Design the window of a round status light, one on each flank of a hospital robot. People must read its colour from across a room, as an even glow and not as separate points.

- It sits in a round recess with a flat floor 170 mm across. Measure everything from that floor.
- A light board 130 mm across lies in the middle, its face 2.2 mm up. Three screw heads on it, 32 mm from the centre, reach 3.9 mm.
- The flank round the recess is about 10 mm up toward the robot's front, 23 mm toward its rear, and at least 13 mm straight above and below. Stay below it, so that door frames miss the window.
- The recess floor outside the board is free for fixing.
- Disinfectant wipes and stray UV-C reach it.
- 400 a year are needed.

An even glow asks for a diffusing sheet held off the lights, so I form a shallow dome from 2 mm opal polycarbonate. It takes knocks better than acrylic. Left bare, it does not stand up to its surroundings: UV-C yellows and crazes polycarbonate, and disinfectant can crack it where forming has left stress. So I have a clear, UV-absorbing silicone hard coat, 0.005 to 0.01 mm thick, sprayed over the dome's outside and its edge after routing. The inside and the glued ring are masked, as paint and glue hold poorly on the coat. A coated sample should be tried under the robot's lamps and with the hospital's wipes.

The dome is part of a sphere of 357.5 mm radius, 11 mm high in the middle. It falls away to under 2 mm at its edge, which keeps it below the flank all round. A sphere this shallow leaves the tool without trouble and is stiffer than a flat disc.

The edge is routed to 166 mm, 2 mm clear of the recess all round. Cutting the sphere's foot flat leaves a ring 3.5 mm wide to glue on, well outside the board, so no screws show and the glue can seal all round.

The tightest place is over the board's rim, where the inside is 3.0 mm up and clears the board by 0.8 mm before the glue line is added.

The dome alone does not make the glow even. Opal sheet blends lights that are about as close together as they are far behind it, and the gap to the board shrinks from 6.8 mm in the middle to 0.8 mm at the rim, where lights would show as points. I therefore ask the board's designer to set its lights within 40 mm of the centre, where the gap is at least 4.5 mm, and no more than 4 mm apart except across the three screw heads. The glow still fades toward the window's edge, and dips over the heads, which begin 29 mm from the centre. So the dome's inside gets an opaque paint made for polycarbonate, from 25 mm off the centre out to the glued ring, once the hard coat has cured. Where the paint begins, the inside is 8.1 mm up and the gap 8.1 - 2.2 = 5.9 mm, more than the 4 mm between lights. That leaves an even glow 50 mm across, about the width of a machine's signal lamp, which is read across a workshop. Look at a lit sample from across a room before the tool is ordered.

The part in FreeCAD (millimetres):

```python
"""Light disc."""

import FreeCAD as App
import Part
from FreeCAD import Vector

LENS_D, LENS_CROWN_D, LENS_H, LENS_WALL = 166, 176, 11, 2


def crown_form(diameter, height, depth):
    """The full sphere of a spherical cap on z = 0, set in by depth."""
    radius = (diameter ** 2 / 4 + height ** 2) / (2 * height)
    return Part.makeSphere(radius - depth, Vector(0, 0, height - radius))


# Hard-coated on the outside and the edge; painted opaque inside, from 25 mm off the centre out to the glued ring
disc = Part.makeCylinder(LENS_D / 2, LENS_H + 1)
disc = disc.common(crown_form(LENS_CROWN_D, LENS_H, 0))
disc = disc.cut(crown_form(LENS_CROWN_D, LENS_H, LENS_WALL))

result = disc
Part.show(result)
```
